A rod that keeps a robot's tool level is anchored to the turret by a bracket, yours to design. 400 are needed a year.

The turret offers a flat upright seat, 230 mm long and 96 high, with four M12 threads on 190 x 52 mm and two 10 mm dowels 190 mm apart on its centre line. From the seat's centre, the rod's pivot is 70 mm forward and 198 mm up. The rod's eye is 100 mm across and 56 wide, and its middle plane stands 42 mm out from the seat. The pivot pin comes in from the outboard side. It needs a 45 mm bore, 65 mm long, that starts 72 mm out from the seat, and four M8 threads on a 70 mm circle at the outer end.

The rod carries 15 kN, push or pull. It swings from 45° behind upright to level forward. Any shift of the pivot tilts the load.

The eye runs close to the turret and its pin enters from outboard, so the bracket must climb from the seat, step outward past the eye and hold the pin from behind it. That cranked shape suits a casting. Ductile iron takes reversing load and is stiff, and 400 a year pays for the pattern and cores.

The foot is 26 mm thick, 24 under the bolt heads, and fills the seat. Its bolt holes are counterbored through the body, so a key reaches every M12. The dowels fix the pivot's place; the bolts clamp.

The arm is 129 mm deep at 108 mm above the foot's centre. There, 90 mm below the pin, the metal behind a weight-saving pocket is about 47 mm thick: 15,000 × 90 / 130,000 mm³ = 10 MPa in the rod's plane. It is sized for stiffness, not strength.

Sole, pin bore and holes are machined together, so the pivot stays square to the seat.

The part in FreeCAD (millimetres):

```python
"""Levelling lug.

X is forward, Y up and Z to the robot's right, from the turret's upright axis at the underside of the robot's base.
The centre of the turret's seat is at (-110, 822, -333), and outboard is -Z.
"""

import math
import FreeCAD as App
import Part
from FreeCAD import Vector

SHOULDER = (270, 880)
REAR_PIN = (-310, 140)
DRAFT = math.tan(math.radians(1.5))
PITCH = {8: 1.25}
CLEAR = {12: 13.5}
RIGHT = Vector(0, 0, 1)
LEFT = Vector(0, 0, -1)


def polar(r, angle):
    return r * math.cos(math.radians(angle)), r * math.sin(math.radians(angle))


def ring(count, circle, start=0):
    return [Vector(*polar(circle / 2, start + 360 * k / count), 0) for k in range(count)]


def corners(dx, dy):
    return [Vector(i * dx / 2, j * dy / 2, 0) for i, j in ((-1, -1), (1, -1), (1, 1), (-1, 1))]


BALANCER_Z = -135
EAR = (160, 194, 76)
ROD_SEAL = (45, 62, 8)
ROD_BOSS, ROD_EYE, ROD_WIDE = 65, 98, 56  # a levelling rod's 15 kN give 45 MPa at the pin's fillet
PIN_SCREWS = ring(4, 70, 45)
GAP = 2
REAR_Z = -375
EYE_OFF = ROD_WIDE / 2 + GAP
LUG_SEAT = Vector(-110, 822, BALANCER_Z - EAR[1] - 4)
LUG_FOOT, LUG_BOLTS, LUG_DOWELS = (230, 96, 24), corners(190, 52), [Vector(x, 0, 0) for x in (-95, 95)]
LUG_ROWS = [(782, 32, 188, -366, -342, 10), (860, 20, 170, -452, -342, 14), (930, -4, 125, -464, -385, 14), (965, -8, 100, -465, -408, 14), (1020, -4, 84, -465, -409, 14)]  # up, then back
LUG_POCKET = [(-38, 930, 12), (-88, 930, 12), (-120, 880, 12), (-48, 880, 12)]
LUG_PIN = Vector(SHOULDER[0] + REAR_PIN[0], SHOULDER[1] + REAR_PIN[1], REAR_Z - EYE_OFF)


def belt(circles, inset, z):
    """The outline that runs anticlockwise round circles (x, y, r)."""
    pairs = list(zip(circles, circles[1:] + circles[:1]))
    normals = [math.atan2(b[1] - a[1], b[0] - a[0]) - math.acos((a[2] - b[2]) / math.dist(a[:2], b[:2])) for a, b in pairs]

    def rim(circle, angle):
        r = circle[2] - inset
        return Vector(circle[0] + r * math.cos(angle), circle[1] + r * math.sin(angle), z)

    edges = []
    for k, (a, b) in enumerate(pairs):
        wrap = (normals[k] - normals[k - 1]) % math.tau
        edges.append(Part.Arc(rim(a, normals[k - 1]), rim(a, normals[k - 1] + wrap / 2), rim(a, normals[k])).toShape())
        edges.append(Part.LineSegment(rim(a, normals[k]), rim(b, normals[k])).toShape())
    return Part.Wire(edges)


def slab(circles, z0, z1, edge):
    """A plate with draft from z0 and rounded edges at z1."""
    plate = Part.makeLoft([belt(circles, 0, z0), belt(circles, DRAFT * (z1 - z0), z1)], True, True)
    rim = [e for e in plate.Edges if all(abs(v.Z - z1) < 0.01 for v in e.Vertexes)]
    return plate.makeFillet(edge, rim)


def boss(at, d, length):
    """A round cast boss behind its seat, d across at its parting."""
    half = length / 2
    end = d / 2 - DRAFT * half
    parting = at - Vector(0, 0, half)
    return Part.makeCone(d / 2, end, half, parting, RIGHT).fuse(Part.makeCone(d / 2, end, half, parting, LEFT))


def rounded(before, corner, after, r):
    """The arc that rounds a corner, as its start, middle and end."""
    u = (before - corner).normalize()
    v = (after - corner).normalize()
    half = u.getAngle(v) / 2
    inward = (u + v).normalize()
    reach = r / math.tan(half)
    return corner + u * reach, corner + inward * (r / math.sin(half) - r), corner + v * reach


def section(up, x0, x1, z0, z1, r):
    """A box section across Y with round corners, drafted both ways from the parting."""
    mid = (z0 + z1) / 2
    low, high = DRAFT * (mid - z0), DRAFT * (z1 - mid)
    outline = [(x0, mid), (x0 + low, z0), (x1 - low, z0), (x1, mid), (x1 - high, z1), (x0 + high, z1)]
    points = [Vector(-x, up, z) for x, z in outline]
    edges = []
    last = points[0]
    for k in (1, 2, 3, 4, 5):
        if k == 3:
            edges.append(Part.LineSegment(last, points[k]).toShape())
            last = points[k]
            continue
        start, middle, end = rounded(points[k - 1], points[k], points[(k + 1) % 6], r)
        edges.append(Part.LineSegment(last, start).toShape())
        edges.append(Part.Arc(start, middle, end).toShape())
        last = end
    edges.append(Part.LineSegment(last, points[0]).toShape())
    return Part.Wire(edges)


def drilled(seat, places, d, depth, way=LEFT):
    return [Part.makeCylinder(d / 2, depth, seat + place, way) for place in places]


def levelling_lug_body():
    thick = LUG_FOOT[2] + 2
    foot = Part.makeBox(LUG_FOOT[0], LUG_FOOT[1], thick, LUG_SEAT - Vector(LUG_FOOT[0] / 2, LUG_FOOT[1] / 2, thick))
    foot = foot.makeFillet(12, [e for e in foot.Edges if abs(e.Vertexes[0].Z - e.Vertexes[-1].Z) > 1])
    limb = Part.makeLoft([section(*row) for row in LUG_ROWS], True, True)
    lug = foot.fuse(limb).fuse(boss(LUG_PIN, ROD_EYE + 8, ROD_BOSS)).removeSplitter()
    return lug.cut(slab(LUG_POCKET, -480, -432, 6))


def levelling_lug_cuts():
    # the pin's bore, with a lead at the back, and its screws
    back = LUG_PIN - Vector(0, 0, ROD_BOSS)
    r, lead = ROD_SEAL[0] / 2, 0.8
    bore = Part.makeCylinder(r, ROD_BOSS + 1, back).fuse(Part.makeCone(r + lead, r, lead, back))
    cuts = [bore]
    for place in PIN_SCREWS:
        thread = Part.makeCylinder(8 / 2, 20, back + place)
        pilot = Part.makeCylinder(6.8 / 2, 20 + 3 * PITCH[8], back + place)
        cuts.append(thread.fuse(pilot))

    # the foot's bolts, with spot faces, and its dowels
    cuts += drilled(LUG_SEAT - Vector(0, 0, LUG_FOOT[2]), LUG_BOLTS, 22, 101)
    cuts += drilled(LUG_SEAT, LUG_BOLTS, CLEAR[12], LUG_FOOT[2] + 3)
    cuts += drilled(LUG_SEAT, LUG_DOWELS, 10, 12)
    return cuts


lug = levelling_lug_body()
for tool in levelling_lug_cuts():
    lug = lug.cut(tool)

result = lug.removeSplitter()
Part.show(result)
```
